Behind a robot's wrist, this link turns about the forearm's long axis and joins the roll drive to the wrist fork. Take the seam with the fixed elbow as x = 0. The drive's output face lies at x = 12, 62 mm across, with eight M4 threads on a 50 mm circle and a 4 mm dowel at radius 25. The elbow's end is about 86 mm wide and must not be touched. For zeroing, its +y flank has a notch 3 mm wide, 25 mm above the axis. At x = 124 the fork brings a 64 mm spigot 3 mm long, four M5 screws at (±26, ±26) and, 39 mm to one side, a reamed hole for a 4 mm dowel that is pressed into the tube. Two 4.5 mm cables pass along the axis in an 18 mm sleeve with a 32 mm flange and two M3 screws on a 25 mm circle. Working peaks are 85 N m of bending and 35 N m of twist. Yearly need: 400, for workshops with coolant mist.

A closed tube suits both bending and twist, and keeps the cables inside. I cast it in A356 in sand, with a core for the hollow, and mill both ends.

The walls are 4.5 mm for the foundry's sake. On a section 84 mm high, 85 N m gives only about 3 MPa. The width grows from 86 to 104 mm toward the fork.

An 8 mm bulkhead, 7 mm thick under the screw heads, takes the drive's screws from the front. The 64 mm opening for the fork's spigot lets heads and key reach their 50 mm circle, so no side hatch is needed. The same bulkhead holds the cable sleeve.

The front flange is 14 mm thick, for long M5 threads in aluminium. At the drive, the 62 mm pilot centres the tube and the dowel enters a radial slot, so it only sets the angle. The rear edge starts at x = 0.6, which leaves a running gap, and has a notch for zeroing the axis.

CAD program (CadQuery, mm):

```python
"""Forearm tube."""

import math
import cadquery as cq

J4_SEAM, TUBE_L = 66, 124
DRAFT = 1.2
TUBE_ROWS = ((0.6, 43, 42), (30, 44, 42), (80, 48, 42), (TUBE_L, 52, 42))  # along, half width, half height
CLEAR = {3: 3.4, 4: 4.5, 5: 5.5, 8: 9, 10: 11}
LEAD_IN = 0.4
DOWEL_PLAY, DOWEL_FLOAT = 0.02, 0.5  # of a dowel in its slot: across, and each way along
PRESS_BORE = {4: 3.98, 6: 5.98, 11: 10.99, 16: 15.99, 19: 18.99, 30: 29.985, 32: 31.985, 47: 46.98, 62: 61.985}  # for dowels and outer rings, by their diameter
NOTCH = (3, 4)
MIDDLE = ((0, 0),)


def ring(circle, count):
    """Places on a bolt circle, half a step off the axes."""
    angles = [math.radians((k + 0.5) * 360 / count) for k in range(count)]
    return [(circle / 2 * math.cos(a), circle / 2 * math.sin(a)) for a in angles]


def four(u, v):
    return [(a * u, b * v) for a, b in ((1, 1), (-1, 1), (-1, -1), (1, -1))]


OUTPUT = (62, 36)  # diameter, end
OUTPUT_HOLES = ring(50, 8)
OUTPUT_DOWEL = (4, 7, (25, 0))  # in the output: diameter, depth, place
SLEEVE_FLANGE, SLEEVE_HOLES = (32, 3), ring(25, 2)
ARM_WALL = 4.5
J4_MOUNT = 42
TUBE_NOTCH = (41.3, 25)
J4_OUTPUT = J4_MOUNT + OUTPUT[1] - J4_SEAM
BULKHEAD = J4_OUTPUT + 7
TUBE_FLANGE = 14
FORK_SPIGOT = (64, 3)
FORK_SCREWS, FORK_DOWEL, SMALL_DOWEL = four(26, 26), ((39, 0),), (4, 12)
J4_SLOT_DEPTH = 5.5


def lean(length, angle=DRAFT):
    return length * math.tan(math.radians(angle))


def tangents(circles):
    """The outward normal of the tangent that leaves each circle."""
    normals = []
    for (x0, y0, r0), (x1, y1, r1) in zip(circles, [*circles[1:], circles[0]]):
        run = cq.Vector(x1 - x0, y1 - y0)
        way, sine = run.normalized(), (r0 - r1) / run.Length
        normals.append(way * sine + cq.Vector(way.y, -way.x) * math.sqrt(1 - sine * sine))
    return normals


def outline(circles, inset, plane):
    """The wire that runs anticlockwise round the circles, set in by inset."""
    normals, path = tangents(circles), plane
    for k, (x, y, r) in enumerate(circles):
        before, after = normals[k - 1], normals[k]
        left = max(r - inset, 0)
        centre = cq.Vector(x, y) - (before + after) * ((left - r + inset) / (1 + before.dot(after)))
        start, end = centre + before * left, centre + after * left
        path = path.lineTo(start.x, start.y) if k else path.moveTo(start.x, start.y)
        if left:
            path = path.threePointArc(centre + (before + after).normalized() * left, end)
    return path.close().val()


def tube_section(x, half, high, inset=0.0):
    """A rounded square with crowned flanks; roof and floor fall away from the parting."""
    r, crown = 11, 180
    y, z = half - r - 2.5, high - r - lean(half - r)
    right = ((y, -z, r), (half - crown, 0, crown), (y, z, r), (0, high, 0))
    circles = (*right, *((-a, -b, c) for a, b, c in right))
    return outline(circles, inset, cq.Workplane("YZ", origin=(x, 0, 0)))


def tube_skin(inset=0.0):
    return cq.Workplane(obj=cq.Solid.makeLoft([tube_section(*row, inset) for row in TUBE_ROWS]))


def holes(x, at, d, depth):
    """Like holes that enter at x; a negative depth runs towards -X."""
    return cq.Workplane("YZ", origin=(x, 0, 0)).pushPoints(at).circle(d / 2).extrude(depth)


def seat(x, d, depth):
    """A fine-bored hole on the axis, with a lead-in."""
    r, lead = d / 2, math.copysign(LEAD_IN, depth)
    return (
        cq.Workplane("XY")
        .polyline([(x, 0), (x, r + LEAD_IN), (x + lead, r), (x + depth, r), (x + depth, 0)])
        .close()
        .revolve(360, (0, 0, 0), (1, 0, 0))
    )


tube_room = (
    tube_skin(ARM_WALL)
    .intersect(
        cq.Workplane("YZ", origin=(BULKHEAD + 1, 0, 0))
        .rect(120, 120)
        .extrude(TUBE_L - TUBE_FLANGE - BULKHEAD - 1)
    )
    .faces("|X")
    .edges()
    .fillet(3)
)

# Screw pockets that run out to the edge.
notch = (
    cq.Workplane("YZ")
    .center(TUBE_NOTCH[0] + 6, TUBE_NOTCH[1])
    .slot2D(12 + NOTCH[0], NOTCH[0])
    .extrude(NOTCH[1])
)

# A short slot that points at the pilot which centres the piece: its flanks clock the piece, and its length takes up the scatter of the distance.
slot_width = OUTPUT_DOWEL[0] + DOWEL_PLAY
dowel_slot = (
    cq.Workplane("YZ", origin=(J4_OUTPUT, 0, 0))
    .center(*OUTPUT_DOWEL[2])
    .slot2D(2 * DOWEL_FLOAT + slot_width, slot_width)
    .extrude(J4_SLOT_DEPTH)
)

tube = (
    tube_skin()
    .cut(tube_room)
    .cut(notch)
    .cut(holes(0, MIDDLE, OUTPUT[0] + 4, J4_OUTPUT - 3))
    .cut(seat(J4_OUTPUT - 3, OUTPUT[0], 3))
    .cut(holes(J4_OUTPUT, OUTPUT_HOLES, CLEAR[4], 8))
    .cut(holes(J4_OUTPUT, MIDDLE, 18.2, 8))
    .cut(holes(J4_OUTPUT, SLEEVE_HOLES, 3, 8))
    .cut(seat(TUBE_L, FORK_SPIGOT[0], -(TUBE_FLANGE + 1)))
    .cut(holes(BULKHEAD + 1, OUTPUT_HOLES, 9, -1))
    .cut(holes(BULKHEAD + 1, MIDDLE, SLEEVE_FLANGE[0] + 2, -1))
    .cut(holes(TUBE_L, FORK_SCREWS, 5, -TUBE_FLANGE))
    .cut(holes(TUBE_L, FORK_DOWEL, PRESS_BORE[SMALL_DOWEL[0]], -7))
    .cut(dowel_slot)
)

result = tube
```
